- Lifts a small quadcopter by blowing air down a duct. It turns anticlockwise seen from above.
- Datum: the flat top of the motor's bell, on the shaft's axis. The bell is 13.5 mm across; the steel shaft is 1.5 mm in diameter and stands 5 mm up from it.
- Duct: 46 mm in diameter at its narrowest, mouth 8.7 mm above the datum. Nothing may stand out of the mouth.
- Hover: 0.27 N of lift at 15,000 rpm with 2.8 mN m. Full throttle: 0.44 N at 19,000 rpm with 4.5 mN m. The lift pulls the fan up the shaft.
- Indoor and garden air; now and then a finger or a twig touches it.
- Two per aircraft, so 100,000 a year. It should go on without tools beyond a hand press.

Polypropylene is light and tough enough to take a knock, and moulding gives 100,000 like fans a year. At 44.6 mm across, the tips clear the duct by 0.7 mm.

Eight blades 0.75 mm thick share the lift. They stand at about 41 degrees at 9 mm radius and 33 degrees at 18 mm, because the inner parts move slower through the same stream. In plan they don't overlap, so the tool opens straight along the axis. Small fillets of 0.3 mm ease the roots.

The hub is a hollow cup with 0.8 mm walls round a 3.4 mm boss. The boss's bore is 1.45 mm, a press fit on the shaft, with a lead-in; the hub stops on the bell, which sets its height. Full torque needs 4.5 / 0.75 = 6 N of friction. Relaxed to 300 MPa, the plastic still presses at about 5 MPa: 5 x π x 1.5 x 4.5 x 0.2 = 21 N.

The model, in FreeCAD:

```python
"""Anticlockwise fan."""

import math

import FreeCAD as App
import Part
from FreeCAD import Vector


def slope(degrees):
    return math.tan(math.radians(degrees))


draft = 1
rib_draft = 0.75
fan_r = 22.3
hub_r = 5.6
hub_height = 6.2
hub_wall = 0.8
hub_round = 0.8
hub_roof, hub_ring, hub_pip = 1.0, (2.1, 1.5, 0.2), 1.5
hub_boss_d, shaft_grip = 3.4, 0.05
shaft_d = 1.5
lead_in = 0.3
blades, blade_wall, blade_camber, blade_root_round = 8, 0.75, 0.09, 0.3
blade_rows = [
    (4.5, (0.0, 4.6), (-2.0, 0.6)),
    (9.0, (0.8, 4.5), (-3.6, 0.7)),
    (13.5, (2.3, 5.1), (-3.9, 0.9)),
    (18.0, (3.9, 6.1), (-3.0, 1.6)),
    (20.8, (4.7, 6.7), (-2.0, 2.4)),
    (22.5, (5.1, 7.1), (-0.6, 3.3)),
]


def peg(d, z0, z1, taper=rib_draft):
    """A boss or cored hole that has its diameter at z0 and narrows toward z1."""
    height = z1 - z0
    return Part.makeCone(d / 2, d / 2 - height * slope(taper), height, Vector(0, 0, z0))


def blade_line(nose, tail):
    """The camber line of a blade station: leading edge, crown, trailing edge."""
    (y0, z0), (y1, z1) = nose, tail
    return nose, ((y0 + y1) / 2 - blade_camber * (z0 - z1), (z0 + z1) / 2 + blade_camber * (y0 - y1)), tail


def blade_section(x, nose, tail):
    """The round-ended outline of a blade station, blade_wall thick."""
    line = [Vector(x, y, z) for y, z in blade_line(nose, tail)]
    center = Part.Circle(*line).Center
    out = [(p - center).normalize() * (blade_wall / 2) for p in line]
    outer = [p + o for p, o in zip(line, out)]
    inner = [p - o for p, o in zip(line, out)]
    nose_tip = line[0] - Vector(1, 0, 0).cross(out[0])
    tail_tip = line[2] + Vector(1, 0, 0).cross(out[2])
    return Part.Wire([
        Part.Arc(outer[0], outer[1], outer[2]).toShape(),
        Part.Arc(outer[2], tail_tip, inner[2]).toShape(),
        Part.Arc(inner[2], inner[1], inner[0]).toShape(),
        Part.Arc(inner[0], nose_tip, outer[0]).toShape(),
    ])


def round_top(shape, z, radius):
    """Round the circular edge at height z."""
    edges = [e for e in shape.Edges
             if isinstance(e.Curve, Part.Circle) and abs(e.CenterOfMass.z - z) < 1e-4]
    return shape.makeFillet(radius, edges)


origin, axis = Vector(0, 0, 0), Vector(0, 0, 1)

blade = Part.makeLoft([blade_section(*row) for row in blade_rows], True, False, False, 8)
# The envelope's seam faces away from the blade
envelope = peg(2 * fan_r, 0, 2 * hub_height, rib_draft).rotated(origin, axis, 180)
blade = blade.common(envelope)

fan = round_top(peg(2 * hub_r, 0, hub_height), hub_height, hub_round)
fan = fan.fuse([blade.rotated(origin, axis, i * 360 / blades) for i in range(blades)])
roots = [e for e in fan.Edges
         if isinstance(e.Curve, Part.BSplineCurve)
         and all(math.hypot(v.X, v.Y) < hub_r + 0.01 for v in e.Vertexes)]
fan = fan.makeFillet(blade_root_round, roots)

top = Vector(0, 0, hub_height)
ring = Part.makeCylinder(hub_ring[0], hub_ring[2], top).cut(
    Part.makeCylinder(hub_ring[1], hub_ring[2], top))
pip = Part.makeCylinder(hub_pip / 2, hub_ring[2], top)
fan = fan.fuse([ring, pip])

# The hollow hub is pressed on the shaft until it stands on the motor's bell
bore, roof = (shaft_d - shaft_grip) / 2, hub_height - hub_roof
cup = round_top(peg(2 * (hub_r - hub_wall), 0, roof), roof, lead_in)
fan = fan.cut(cup)
fan = fan.fuse(peg(hub_boss_d, 0, roof, -draft))
fan = fan.cut(Part.makeCylinder(bore, roof))
fan = fan.cut(Part.makeCone(bore + lead_in, bore, lead_in))

result = fan
Part.show(result)
```
